The front half of a toy robot's helmet meets the back half on the plane through the neck's axis, where the back half has screw seats 11 mm to each side at height 248 (all heights from the floor), and a child turns the head 45° each way. The torso, itself split front and back, has a 14.3 mm neck hole from 206.2 to 209.5 with a 15.6 mm groove for a 1 mm friction ring at 207.8, and below it two stop faces 10.35 mm to each side, forward of the axis; two 1 mm wires pass up the neck and in front of a rib of the back half, 6 mm wide from 214.5 to 215.6, which ends 1 mm behind the seam. A visor 32.4 mm wide fills the face from 226.9 to 243.7, its tabs, with a lamp board behind them, seating 14.5 mm forward of the seam at 222 and 247.8 on the centreline, and ear discs at 228.5 have 4.4 mm stems with 1.95 mm between disc and inner flange; indoors, 200,000 a year.

At this volume a shell with so many seats is best moulded in one piece, so it is injection-moulded ABS, 1.8 mm thick, with a 0.9 mm lip that locates the back half.

**Neck.** A half journal of 7 mm radius leaves 0.15 mm in the torso's hole, and the ring takes up the play. A flange of 9.5 mm radius below the hole holds the head down; it can go in because the torso is split. A 7.6 mm hole in its middle passes the wires.

**Stops.** A lug on the flange reaches 14.3 mm forward and ends in two 45° slants. Turned 45°, a slant lies flat against the torso's stop, so the blow is spread over a face.

**Face.** The visor's window widens outward by 1°, so the mould's cavity forms it without a slide. Two 5 mm bosses end 14.5 mm from the seam, and each screw clamps both visor tab and lamp board.

**Ears.** Half holes in the seam trap the disc stems when the head closes.

The part in CadQuery (millimetres):

```python
"""Head front."""

import math
import cadquery as cq

WALL = 1.8
DRAFT = 1.5
RIB_DRAFT = 0.6
LIP, LIP_INSET = 1.0, 1.0  # stepped seam
SNUG = 0.05
PILOT_R = 0.95
PILOT_DEPTH = 16.5
BOSS_R = 2.5
NECK_Z = 209.5
NECK_R = 7
HELMET = [(209.7, 15, 11.5, 12), (211.5, 18, 15, 15.5), (215, 20.3, 18, 19), (221, 22, 21, 22), (230, 23, 22.5, 24), (240, 23.2, 23, 24.3),
          (246, 22.3, 22.3, 23.3), (251, 20.3, 20.3, 21), (256, 16.7, 16.5, 17.3), (260, 11.7, 11.5, 12.3), (262, 6.5, 6.5, 7)]
CREST = [(247.5, 7, 19, 18), (251.5, 8.6, 22.3, 22), (256, 10, 21.3, 20.3), (260.5, 10.4, 17.8, 16.5), (264, 9.8, 12.8, 11.5), (266, 8.3, 7, 6)]
MOUTH_GUARD = [(210.5, 11, 14.5), (212.5, 12.8, 19.5), (215.5, 13.8, 23.8), (221, 14.2, 25.3), (228, 14.5, 25.3)]
VISOR = [(9.8, 226.8), (15.8, 234), (16.3, 241), (14, 243), (6, 243.8)]
BROW = [(18.3, 229), (19.6, 243), (15.5, 247.3), (5, 249.5)]
CHEEK = [(11, 226), (13.3, 214.5), (17.3, 213.5), (19, 218), (18.7, 233), (16.8, 233.5)]
EAR_Z = 228.5
EAR_R = 12.5
EAR_X = 26
EAR_STEM_R = 2.2
HEAD_SCREWS = [(-11, 248), (11, 248)]
VISOR_POSTS, VISOR_SEAT = [(0, 247.8), (0, 222)], 14.5
WIRE_CLAMP = [(3, NECK_Z + 5), (3, NECK_Z + 6.1)]  # half the outline of the rib that pinches the lamps' wires against the back half's rib
NECK_FLANGE_R, NECK_FLANGE_Z, NECK_LUG, NECK_BORE_R = 9.5, (203.6, 205.7), (3, 14.5), 3.8
WIRE = 1


def mirrored(side):
    """The whole outline of a symmetric panel, from its +x side."""
    return [*side, *((-a, z) for a, z in reversed(side))]


def rectangle(a0, a1, z0, z1):
    return [(a0, z0), (a1, z0), (a1, z1), (a0, z1)]


def slope(angle):
    return math.tan(math.radians(angle))


def at(a, z, h=0):
    """A place (a, z) in the parting plane, at a height h along the pull."""
    return cq.Vector(a, -h, z)


def corners(outline):
    """Each corner of an outline, with the outward normals of the sides before and after it."""
    points = [cq.Vector(p) for p in outline]
    sides = list(zip(points, points[1:] + points[:1]))
    sense = -1 if sum(p.cross(q).z for p, q in sides) < -1e-6 else 1
    normals = [(q - p).normalized().cross(cq.Vector(0, 0, sense)) for p, q in sides]
    return zip(points, normals[-1:] + normals[:-1], normals)


def running(steps):
    """The distance run at the start and after each step."""
    run = [0]
    for step in steps:
        run.append(run[-1] + step)
    return run


def step_at(run, s):
    """The index of the step in which a distance falls."""
    return min(sum(r <= s for r in run), len(run) - 1) - 1


def spaced(rows, count, eased=True):
    """Rows at even steps along curves that pass through the given ones and never overshoot them."""
    steps = [math.hypot(b[0] - a[0], max(abs(v - u) for u, v in zip(a[1:], b[1:]))) for a, b in zip(rows, rows[1:])]
    rates = [[(v - u) / h for u, v in zip(a, b)] for a, b, h in zip(rows, rows[1:], steps)]
    slopes = [rates[0], *([2 * p * q / (p + q) if p * q > 0 else 0 for p, q in zip(a, b)] for a, b in zip(rates, rates[1:])), rates[-1]]
    run, out = running(steps), []
    for i in range(count):
        s = i * run[-1] / (count - 1)
        k = step_at(run, s)
        t, h = (s - run[k]) / steps[k], steps[k]
        ends = zip(rows[k], rows[k + 1], *((slopes[k], slopes[k + 1]) if eased else (rates[k], rates[k])))
        out.append([(1 + 2 * t) * (1 - t) ** 2 * a + t * (1 - t) ** 2 * h * p + t * t * (3 - 2 * t) * b + t * t * (t - 1) * h * q for a, b, p, q in ends])
    return out


def shrunk(rows, inset):
    """The rows of the body that lies so far inside (outside, if negative)."""
    z0, z1, end, way = rows[0][0], rows[-1][0], max(inset, 0), math.copysign(1, inset)
    out = []
    for row in rows:
        z = z0 + end + (row[0] - z0) * (z1 - z0 - 2 * end) / (z1 - z0)
        near = [(r, math.sqrt(max(inset**2 - (r[0] - z) ** 2, 0))) for r in rows if abs(r[0] - z) <= abs(inset) + 1e-9]
        out.append([z, *(way * min(way * r[i] - d for r, d in near) for i in (1, 2))])
    return out


def hull(rows, full, inset=0, count=16):
    """A smooth, drafted body through rows (z, half width, height), which runs a little past the parting. full: 2 an ellipse, 5 nearly square."""
    rows = spaced(rows, 400)
    middle, reach = (rows[0][0] + rows[-1][0]) / 2, (rows[-1][0] - rows[0][0]) / 2
    sections = []
    for z, half, high in spaced(shrunk(rows, inset) if inset else rows, count, eased=False):
        fine = []
        for k in range(201):
            c, s = math.cos(math.radians(k * 0.9)), math.sin(math.radians(k * 0.9))
            r = (abs(c) ** full + abs(s) ** full) ** (-1 / full)
            fine.append((r * c * (half - slope(DRAFT) * r * s * high), r * s * high))
        run = running(math.dist(p, q) for p, q in zip(fine, fine[1:]))
        step, points = run[-1] / 14, []
        for k in range(15):
            i = step_at(run, k * step)
            t = (k * step - run[i]) / (run[i + 1] - run[i])
            points.append([u + (v - u) * t for u, v in zip(fine[i], fine[i + 1])])
        tail = [(half + slope(DRAFT) * k * step, -k * step) for k in (1, 2)]
        points = [*reversed(tail), *points, *((-a, h) for a, h in tail)]
        points = [at(a, z + slope(DRAFT) * h * (middle - z) / reach, h) for a, h in points]
        curve = cq.Edge.makeSpline(points, parameters=list(range(len(points))))
        sections.append(cq.Wire.assembleEdges([curve, cq.Edge.makeLine(points[-1], points[0])]))
    return cq.Workplane(obj=cq.Solid.makeLoft(sections))


def prism(outline, h0, h1, draft=DRAFT):
    """An outline drawn from h0 to h1. It has its size at h0, and narrows toward h1 by the draft."""
    wires = []
    for h, back in ((h0, 0), (h1, abs(h1 - h0) * slope(draft))):
        spots = [p - (m + n) * (back / (1 + m.dot(n))) for p, m, n in corners(outline)]
        wires.append(cq.Wire.makePolygon([at(p.x, p.y, h) for p in spots], close=True))
    return cq.Workplane(obj=cq.Solid.makeLoft(wires, True))


def post(spot, r, h0, h1, draft):
    """A round post or hole with radius r at h0, narrower toward h1 by the draft."""
    length = h1 - h0
    return cq.Solid.makeCone(r, r - length * slope(draft), length, at(*spot, h0), cq.Vector(0, -1, 0))


def boss(spot, h0, h1=40):
    return post(spot, BOSS_R, h0, h1, -RIB_DRAFT)


def pilot(spot, h0, h1):
    """The hole for a thread-forming screw that comes from h0."""
    return post(spot, PILOT_R, h0, h1, RIB_DRAFT)


def saddle(plane, r, length):
    """Half a bearing bore in the parting plane, with straight sides where it passes the lip."""
    return (
        cq.Workplane(plane)
        .moveTo(-r, 0)
        .threePointArc((0, -r), (r, 0))
        .lineTo(r + 0.2, 3)
        .lineTo(-r - 0.2, 3)
        .close()
        .extrude(length)
    )


def layer(h0, h1):
    return cq.Workplane("XZ", origin=(0, -h0, 0)).circle(400).extrude(h1 - h0)


def height(body, spot):
    """How high a body reaches over a place."""
    line = cq.Edge.makeLine(at(*spot, 0), at(*spot, 40))
    return max(-v.Y for v in line.intersect(body.val()).Vertices())


def neck_turned(profile):
    """A body turned about the neck's axis, from (radius, z) points."""
    return cq.Workplane("YZ").polyline(profile).close().revolve(360, (0, 0), (0, 1))


def helmet(inset):
    return hull([row[:3] for row in HELMET], 2.3, inset)


def head_skin(inset):
    ear = [(12, 0), (12, EAR_R + 0.6 - inset), (EAR_X - 2 - inset / 2, EAR_R - inset), (EAR_X - 0.25 - inset, EAR_R - 2.3 - inset / 2), (EAR_X - inset, 0)]
    low, high = NECK_FLANGE_Z
    skin = helmet(inset).union(hull([row[:3] for row in CREST], 4, inset, count=10))
    for s in (1, -1):
        skin = skin.union(
            cq.Workplane("XY", origin=(0, 0, EAR_Z)).polyline([(s * x, r) for x, r in ear]).close().revolve(360, (0, 0), (1, 0))
        )
    skin = skin.union(neck_turned([(0, low + inset), (NECK_R - inset, low + inset + 0.15), (NECK_R - inset, NECK_Z + 3), (0, NECK_Z + 3)]))
    skin = skin.union(hull(MOUTH_GUARD, 3.2, inset, count=10))
    if not inset:
        skin = skin.union(neck_turned([(0, low + 0.3), (NECK_FLANGE_R, low + 0.45), (NECK_FLANGE_R, high - 0.15), (0, high)]))
        skin = skin.union(helmet(-1.1).intersect(prism(mirrored(BROW), 7, 30)))
        for s in (1, -1):
            skin = skin.union(helmet(-2).intersect(prism([(s * x, z) for x, z in CHEEK], 5, 30, 2)))
    return skin


skin = head_skin(0)

# the room inside, with the ribs and screw bosses left standing
room = head_skin(WALL).cut(prism(mirrored(WIRE_CLAMP), 0.8 * WIRE - LIP, 40, -RIB_DRAFT))
for p in VISOR_POSTS:
    room = room.cut(boss(p, VISOR_SEAT))
for p in HEAD_SCREWS:
    room = room.cut(boss(p, -LIP))

part = (
    skin.intersect(layer(0, 100))
    .union(head_skin(LIP_INSET).intersect(layer(0.1 - LIP, 0.3)))
    .cut(room)
)
for p in HEAD_SCREWS:
    part = part.union(boss(p, -LIP, 0.5))
for p in HEAD_SCREWS:
    part = part.cut(pilot(p, -LIP - 0.5, PILOT_DEPTH - LIP))

(low, high), (width, reach) = NECK_FLANGE_Z, NECK_LUG
lug = mirrored([(width + 0.2, 1 - NECK_R), (width, width - reach), (0.2, 0.2 - reach)])  # its slants meet the torso's stops face on
part = part.union(
    prism(rectangle(-5, 5, low + 0.35, high - 0.2), reach + 1, NECK_R, -RIB_DRAFT)
    .intersect(cq.Workplane("XY", origin=(0, 0, low)).polyline(lug).close().extrude(high - low))
)

part = part.cut(prism(mirrored(VISOR), 12, 30, -1))
for p in VISOR_POSTS:
    part = part.cut(pilot(p, VISOR_SEAT - 1, height(skin, p) - WALL))

# neck bore and ear bearings
part = part.cut(saddle(cq.Plane((0, 0, 180), (1, 0, 0), (0, 0, 1)), NECK_BORE_R, NECK_Z - 2 - 180))
for s in (1, -1):
    part = part.cut(saddle(cq.Plane((s * 20, 0, EAR_Z), (0, 0, -s), (s, 0, 0)), EAR_STEM_R + SNUG, 35))

result = part
```
